Design the left side wall of a TV cabinet's open bay. It closes the bay and carries that end of the top: at worst a whole 50 kg screen, 490 N.

Take y rearward from the front rails' face and z up from the bay's floor. The wall fills y = 47 to 374 and z = 0 to 456. Its outer face is flush with the post's.

- Front post: 6 mm dowel holes at z = 57, 217, 377.
- Rail below and top above: 6 mm dowel holes at y = 100 and 292.
- All these holes take 10 mm of dowel, on a line 7.5 mm in from the outer face.
- Upper rear rail, butting the inner face: 6 mm dowels projecting 10 mm at y = 339.5 and 363.5, z = 445.
- Shelf pin: 5 mm, 7.5 deep, at y = 337, z = 207, carrying up to 147 N.
- Back, 4 mm thick: 3 x 20 screws at z = 140 and 290.

At least 285 mm must stay clear between the bay's walls, which are 342 mm apart over this wall's outer face. Heated rooms, 1,500 a year.

Strength hardly matters here: 490 N on a 15 x 327 mm edge is 0.1 MPa. The joints set the thickness. A 15 mm MDF board leaves 4.5 mm each side of a 6 mm dowel in its edge. It also leaves 4 mm behind the 11 mm deep holes for the rear rail's dowels, so nothing breaks through the painted outer face. The bay keeps 327 mm.

MDF stays flat and takes paint on its edges after sealing. The panel is routed to 327 x 456 mm and then bored.

The edge holes are 21 mm deep. With 10 mm of a 30 mm dowel in the neighbour, 20 mm lies in this panel, where the edge is weakest, and 1 mm is left for glue.

The shelf pin's hole is 9.5 mm deep, so the pin seats on its collar. Its hold at 147 N must be tested. Two 2 mm pilots in the rear edge guide the back's screws and help to prevent splitting.

The part in OpenSCAD (millimetres):

```openscad
// Left end.

$fn = 96;

DEPTH = 406;
HEIGHT = 660;
LEG_H = 152;
TOP_T = 22;
OVERHANG = 25;
POST = 50;
PROUD = 3;  // the posts stand proud of the rails
PANEL_T = 15;  // shelves; the same board for ends and partitions
BACK_T = 4;
LOWER_H = 30;
UPPER_H = 22;
RAIL_W = 45;  // front to back
FRONT_Y = -PROUD - OVERHANG;
END_Y = POST - PROUD;
BACK_Y = FRONT_Y + DEPTH - BACK_T;
REAR_RAIL_Y = BACK_Y - RAIL_W / 2;
FLOOR_Z = LEG_H + LOWER_H;
TOP_Z = HEIGHT - TOP_T;
PANEL_H = TOP_Z - FLOOR_Z;
OPENING_H = PANEL_H - UPPER_H;
SHELF_PIN_D = 5;
SHELF_PIN_IN = 7.5;
REAR_PIN_Y = BACK_Y - 37;
SHELF_PIN_Z = (OPENING_H - PANEL_T - SHELF_PIN_D) / 2;
DOWEL_L = 30;
PANEL_DOWEL = 6;
IN_FACE = 10;  // the rest goes into an end or edge
RAIL_DOWELS = [-12, 12];  // from the middle of a rail
EDGE_DOWEL_YS = [100, 292];
EDGE_DOWEL_ZS = [for (k = [-1, 0, 1]) OPENING_H / 2 + k * 160];
BACK_SCREW_L = 20;
PILOT = 2;
BACK_SCREW_ZS = [140, 290];  // above the floor

// rotations that point a bore along its way
UP = [0, 0, 0];
DOWN = [180, 0, 0];
LEFT = [0, -90, 0];
REAR = [-90, 0, 0];
FRONT = [90, 0, 0];

EPS = 0.01;

module bore(way, d, depth, points) {
    for (p = points)
        translate(p)
            rotate(way)
                translate([0, 0, -EPS])
                    cylinder(d = d, h = depth + EPS);
}

module face_dowels(way, d, points) {
    bore(way, d, IN_FACE + 1, points);
}

module end_dowels(way, d, points) {
    bore(way, d, DOWEL_L - IN_FACE + 1, points);
}

module pilots(way, length, through, points) {
    bore(way, PILOT, length - through + 0.5, points);
}

// Holes for the dowels to the front post and the top, and pilots for the back's screws.
module edge_bores(front) {
    end_dowels(REAR, PANEL_DOWEL, [for (z = EDGE_DOWEL_ZS) [0, front, z]]);
    end_dowels(DOWN, PANEL_DOWEL, [for (y = EDGE_DOWEL_YS) [0, y, PANEL_H]]);
    pilots(FRONT, BACK_SCREW_L, BACK_T, [for (z = BACK_SCREW_ZS) [0, BACK_Y, z]]);
}

module left_end() {
    difference() {
        translate([-PANEL_T / 2, END_Y, 0])
            cube([PANEL_T, BACK_Y - END_Y, PANEL_H]);
        edge_bores(END_Y);
        end_dowels(UP, PANEL_DOWEL, [for (y = EDGE_DOWEL_YS) [0, y, 0]]);
        face_dowels(LEFT, PANEL_DOWEL,
            [for (k = RAIL_DOWELS) [PANEL_T / 2, REAR_RAIL_Y + k, PANEL_H - UPPER_H / 2]]);
        bore(LEFT, SHELF_PIN_D, SHELF_PIN_IN + 2, [[PANEL_T / 2, REAR_PIN_Y, SHELF_PIN_Z]]);
    }
}

left_end();
```
